- Job: anchors one corner of a stone machine's table bed inside a hollow side wall.
- Datum: inner face of the wall's end cap, measured along the wall; heights from the bed's locating pin.
- The wall: a post's flat face begins 104 mm from the cap, behind a corner of radius 10. The wall's 3 mm skin runs 20 mm in front of that face.
- The bed: a 6 mm side plate lies against the skin. It brings two M12 bolts, 44 mm from the cap and 70 mm above and below the pin, and an 8 mm pin midway. Each bolt reaches 18.5 mm behind the skin, the pin 15 mm.
- Another pad on the post starts 100 mm above the pin.
- Load: up to 5 kN downward from bed and stone.
- The bed is aligned on site before it is pinned.
- Damp surroundings; 80 a year.

The bolts fall in the open gap between post and cap, so the pad has to bridge it. A piece of S235 flat bar, 130 x 20 mm, does that: it touches the cap at one end and laps the post at the other, and is welded to both. The 20 mm thickness fills the space between post and skin, and gives the M12 threads their full 18.5 mm.

It is sawn 190 mm long. That leaves 25 mm, two bolt diameters, beyond each bolt's centre, and stays 5 mm below the next pad. The 5 kN is 2.5 kN on each bolt, which is light for M12.

Welding pulls the wall about, so the threads are cut after it. The pin's hole is reamed through bed and pad together once the bed is aligned; reaming it earlier would fix the wrong position.

The part in FreeCAD (millimetres):

```python
"""Corner pad, upright on z = 0 and centred in x and y. The skin lies at x = -10, the cap's inner face at y = 65, the pin's height at z = 95."""

import FreeCAD as App
import Part
from FreeCAD import Vector

X = Vector(1, 0, 0)
LEAD_IN = 0.5
DOWEL_D = 8
DEPTH = 2250
CAP = 6
WALL_L = DEPTH - 2 * CAP
CORNER_PAD = (20, 130, 190)
CORNER_Y = 1075
CORNER_BOLTS = 140
CORNER_PAD_Y = (WALL_L - CORNER_PAD[1]) / 2


def row(count, pitch):
    return [(k - (count - 1) / 2) * pitch for k in range(count)]


CORNER_PAD_DOWEL = Vector(-CORNER_PAD[0] / 2, CORNER_Y - CORNER_PAD_Y, CORNER_PAD[2] / 2)
CORNER_PAD_TAPS = [CORNER_PAD_DOWEL + Vector(0, 0, z) for z in row(2, CORNER_BOLTS)]


def bore(d, depth, point, along):
    return Part.makeCylinder(d / 2, depth, point, along)


def lead_in(d, point, along):
    return Part.makeCone(d / 2 + LEAD_IN, d / 2, LEAD_IN, point, along)


def bar(size, *holes):
    """Flat bar or plate that stands on z = 0."""
    part = Part.makeBox(*size, Vector(-size[0] / 2, -size[1] / 2, 0))
    for hole in holes:
        part = part.cut(hole)
    return part


result = bar(
    CORNER_PAD,
    *[bore(12, CORNER_PAD[0], p, X) for p in CORNER_PAD_TAPS],
    bore(DOWEL_D, CORNER_PAD[0], CORNER_PAD_DOWEL, X),
    lead_in(DOWEL_D, CORNER_PAD_DOWEL, X),
)
Part.show(result)
```
